Lowest plate of a small rotary oil valve: it brings two hoses' oil up to a turning disc and carries the disc's stem. Datum: the stem's axis; z = 0 on the bracket below.

- Bracket: 10 mm H7 bore on the axis. A coupling slider turns in it, 6.5 mm across its corners, up to z = -0.5, and may sit 0.25 off centre.
- Hoses: one hollow M3 bolt in each side, at x = 0, y = ±8, reaching 3 mm in.
- Disc: 11.8 across, running on the top face. Its two 1.5 mm holes, at radius 4.3, sweep 0 to 90° and 180 to 270°; each must stay fed by its own hose.
- Stem: 2.97 mm, sealed by a 3 x 1 O-ring.
- Plate above: 18 x 16, x = -8 to 10, with a flat underside and a 12.2 chamber; 13 x 0.8 ring between.
- M2 screws pass at x, y = ±6.25; 2 mm dowels stand at x = 8.2, y = -3.9 and 3.3.
- Top face: at z = 6.5 or lower. Oil at 20 bar.

A disc running on this face under 20 bar needs a hard, flat seat. The block is stainless 420, milled from flat bar, hardened to 5 HRC less than the disc, then ground and lapped.

Each M3 side port meets a 1.5 mm riser at y = ±4.3, just past the bolt's end. The riser opens into a quarter-circle groove 1.5 wide and 1.4 deep, so the disc's hole is fed over its whole sweep.

At 6 mm thick, the block leaves 4.4 mm of reamed 3 mm bore to guide the stem below the gland. The gland is 4.6 mm across and squeezes the O-ring to (4.6 - 2.97) ÷ 2 = 0.815 mm, or 18.5%. A vent 0.3 deep runs between the feed grooves and joins the gland to the chamber, so no separate pressure builds under the disc's middle.

The face ring's groove is 0.62 deep for 23% squeeze, and leaves 0.88 mm of steel over the side ports. Below, a 9.96 mm pilot centres the block; its 7.6 mm bore clears the slider.

The model, in OpenSCAD:

```openscad
// Feed block. Lowest plate: side ports, feed grooves, stem bearing, gland and the face ring's groove. z = 0 is the face on the bracket.

$fn = 96;
eps = 0.01;

M2_CLEAR = 2.2;
M3 = 3;
M3_CORE = 2.5;
DRILL_POINT = 118;
LEAD_IN = 0.3;
BODY_L = 18;
BODY_W = 16;
BODY_R = 0.8;
BODY_X = 1;                         // middle of the outline
FEED_T = 6;
SCREW_PITCH = 12.5;
DOWEL_D = 2;
DOWEL_X = 8.2;
DOWEL_YS = [-3.9, 3.3];             // staggered, so that the plate above goes on only one way up
DOWEL_MOUTH = DOWEL_D + 2 * LEAD_IN;
PORT_R = 4.3;
PASSAGE_D = 1.5;
PORT_MOUTH = 3.2;
SIDE_TAP = 3.8;
SIDE_DRILL = 4.6;
GROOVE_DEPTH = 1.4;                 // feed grooves, a quarter circle each
TRAVEL = 45;                        // each way from the closed centre
STEM_BORE = 3;
GLAND_D = 4.6;
GLAND_DEPTH = 1.5;
VENT_L = 13;                        // joins the gland to the chamber between the grooves
VENT_DEPTH = 0.3;
VENT_ANGLE = 135;
PILOT_D = 10;                       // the slider stands up into the pilot
PILOT_H = 1;
PILOT_PLAY = 0.04;
PILOT_BORE = 7.6;
CHAMBER_D = 12.2;
RING_SEAT_D = 14.7;                 // the face ring's seat; 23 % squeeze, 65 % full
RING_SEAT_DEPTH = 0.62;
DISC_EDGE = 0.1;
SCREW_Y = SCREW_PITCH / 2;
SCREWS = [for (i = [-1, 1], j = [-1, 1]) [i * SCREW_Y, j * SCREW_Y]];
DOWELS = [for (y = DOWEL_YS) [DOWEL_X, y]];
RISERS = [[0, PORT_R], [0, -PORT_R]];

// How far a drill's point reaches past its full diameter.
function point_length(d) = d / 2 / tan(DRILL_POINT / 2);

// What a tapped or reamed blind hole takes away, downward from z = 0.
module blind_hole(d, depth, drill, drill_depth, mouth) {
    rotate_extrude()
        polygon([
            [0, eps], [mouth / 2, eps], [mouth / 2, 0],
            [d / 2, (d - mouth) / 2], [d / 2, -depth], [drill / 2, -depth],
            [drill / 2, -drill_depth], [0, -drill_depth - point_length(drill)]
        ]);
}

// What a 90 degree chamfer takes from the mouth of a hole at z = 0.
module countersink(d, mouth) {
    rotate_extrude()
        polygon([
            [0, eps], [mouth / 2, eps], [mouth / 2, 0],
            [d / 2, (d - mouth) / 2], [0, (d - mouth) / 2]
        ]);
}

module body_outline() {
    translate([BODY_X, 0])
        offset(r = BODY_R)
            square([BODY_L - 2 * BODY_R, BODY_W - 2 * BODY_R], center = true);
}

module pilot() {
    r = (PILOT_D - PILOT_PLAY) / 2;
    rotate_extrude()
        polygon([
            [0, -PILOT_H], [r - LEAD_IN, -PILOT_H], [r, LEAD_IN - PILOT_H],
            [r, eps], [0, eps]
        ]);
}

// A feed groove with round ends, downward from z = 0.
module feed_groove() {
    rotate_extrude(angle = 2 * TRAVEL)
        translate([PORT_R - PASSAGE_D / 2, -GROOVE_DEPTH])
            square([PASSAGE_D, GROOVE_DEPTH + eps]);
    for (a = [0, 2 * TRAVEL])
        rotate([0, 0, a])
            translate([PORT_R, 0, -GROOVE_DEPTH])
                cylinder(d = PASSAGE_D, h = GROOVE_DEPTH + eps);
}

module ring_groove() {
    translate([0, 0, -RING_SEAT_DEPTH])
        linear_extrude(RING_SEAT_DEPTH + eps)
            difference() {
                circle(d = RING_SEAT_D);
                circle(d = CHAMBER_D);
            }
}

module vent() {
    rotate([0, 0, VENT_ANGLE])
        translate([0, 0, -VENT_DEPTH])
            linear_extrude(VENT_DEPTH + eps)
                hull()
                    for (side = [-1, 1])
                        translate([side * (VENT_L - PASSAGE_D) / 2, 0])
                            circle(d = PASSAGE_D);
}

difference() {
    union() {
        linear_extrude(FEED_T) body_outline();
        pilot();
    }
    translate([0, 0, -PILOT_H - eps])
        cylinder(d = PILOT_BORE, h = PILOT_H + eps);

    // stem bearing and gland
    translate([0, 0, -eps])
        cylinder(d = STEM_BORE, h = FEED_T + 2 * eps);
    translate([0, 0, FEED_T - GLAND_DEPTH]) {
        cylinder(d = GLAND_D, h = GLAND_DEPTH + eps);
        countersink(STEM_BORE, STEM_BORE + 2 * DISC_EDGE);
    }
    translate([0, 0, FEED_T])
        countersink(GLAND_D, GLAND_D + 2 * LEAD_IN);

    for (p = SCREWS)
        translate([p[0], p[1], -eps])
            cylinder(d = M2_CLEAR, h = FEED_T + 2 * eps);
    for (p = DOWELS)
        translate([p[0], p[1], 0]) {
            translate([0, 0, -eps])
                cylinder(d = DOWEL_D, h = FEED_T + 2 * eps);
            translate([0, 0, FEED_T])
                countersink(DOWEL_D, DOWEL_MOUTH);
        }

    translate([0, 0, FEED_T]) {
        for (start = [0, 180])
            rotate([0, 0, start]) feed_groove();
        ring_groove();
        vent();
    }

    for (p = RISERS)
        translate([p[0], p[1], FEED_T / 2])
            cylinder(d = PASSAGE_D, h = FEED_T / 2 + eps);

    // side ports
    for (side = [1, -1])
        translate([0, side * BODY_W / 2, FEED_T / 2])
            rotate([-side * 90, 0, 0])
                blind_hole(M3, SIDE_TAP, M3_CORE, SIDE_DRILL, PORT_MOUTH);
}
```
